- Base for a laser profiler on a turning sensor head, and for the cover that shields it. Datum: the head's axis and the face on which the profiler lies.
- Profiler: 0.37 kg, 33 mm high, from x = -69 to 16 and y = -79 to 13 mm; its window stands 1 mm out of the end at x = -69. Three M4 x 30 screws pass through it at (-58, -20), (-58, -70) and (6, -70); their heads seat 24.5 mm above the face.
- Cover: open box with 2 mm walls and inside corners rounded to 4.2 mm, outside from x = -78.5 to 26.5 and y = -83 to 15.5 mm. It drops on last. Four M2.5 screws hold it from its two x ends, 4.5 mm up, at y = 9.5 and -77.
- Head: flat seat below, with M4 threads at x = -25 and 12, y = ±9.
- Turns at 36 deg/s in a wet, dusty pipe. 12 a year.

The profiler's screws are 30 mm long and seat at 24.5, so 5.5 mm is left for their threads. A 6 mm base takes them without letting their tips out below.

The profiler lies right over the screws that hold the plate to the head. Those are countersunk and sit 0.2 mm under the face, and they go in first.

The plate has the cover's outline, 105 x 98.5 mm, so that the box stands on its rim. The cover's side screws need something to bite into, and between profiler and wall there is room for small lugs. Four of them, 6 x 7 mm and 9 mm high, stand in the corners, 0.05 mm inside the cover's end walls, and so also locate it. At the window end they clear the profiler by about 1.4 mm and its window by 0.4 mm.

Plate and lugs are milled from one piece of 6061, since separate lugs would add screws where there is no space. The lugs are tapped in a jig and the piece is anodised.

CAD program (OpenSCAD, mm):

```openscad
// Profiler plate.

$fn = 96;
eps = 0.01;

CASE_LEFT = -78.5;
CASE_RIGHT = 26.5;
CASE_LOW = -83;
CASE_TOP = 15.5;
CASE_WALL = 2;
MOUNT_T = 6;
MOUNT_SCREWS = [for (x = [-25, 12], y = [9, -9]) [x, y]];
PROFILER_SCREWS = [[-58, -20], [-58, -70], [6, -70]];
LUG_Y = [9.5, -77];
LUG_W = 6;
LUG_H = 9;
LUG_SCREW_H = 4.5;
CASE_CORNER = 4.2;
CLEAR = 4.5;  // M4
SUNK_HEAD = 2.24;  // ISO 10642

inset = CASE_WALL + 0.05 + LUG_W / 2;

// Holes and screws run toward -z.
module hole(d, depth) {
    translate([0, 0, -depth - eps])
        cylinder(d = d, h = depth + 2 * eps);
}

module countersink(d, above = 0) {
    r = d / 2 + above + eps;
    translate([0, 0, -d / 2])
        cylinder(r1 = 0, r2 = r, h = r);
}

module sunk(m, depth, above = 0) {
    hole(CLEAR, depth);
    countersink(SUNK_HEAD * m, above);
}

module case_outline(gap, r) {
    offset(r = r)
        translate([CASE_LEFT + gap + r, CASE_LOW + gap + r])
            square([CASE_RIGHT - CASE_LEFT - 2 * (gap + r),
                    CASE_TOP - CASE_LOW - 2 * (gap + r)]);
}

module lugs() {
    intersection() {
        for (x = [CASE_LEFT + inset, CASE_RIGHT - inset], y = LUG_Y)
            translate([x, y])
                square([LUG_W, LUG_W + 1], center = true);
        case_outline(CASE_WALL + 0.05, CASE_CORNER);
    }
}

difference() {
    union() {
        translate([0, 0, -MOUNT_T])
            linear_extrude(MOUNT_T)
                case_outline(0, 1.5);
        translate([0, 0, -1])
            linear_extrude(LUG_H + 1)
                lugs();
    }

    // Case screws
    for (side = [[CASE_LEFT, -90], [CASE_RIGHT, 90]], y = LUG_Y)
        translate([side[0], y, LUG_SCREW_H])
            rotate([0, side[1], 0])
                hole(2.5, inset + LUG_W / 2);

    for (p = MOUNT_SCREWS)
        translate([p[0], p[1], -0.2])
            sunk(4, MOUNT_T, 0.2);

    for (p = PROFILER_SCREWS)
        translate(p)
            hole(4, MOUNT_T);
}
```
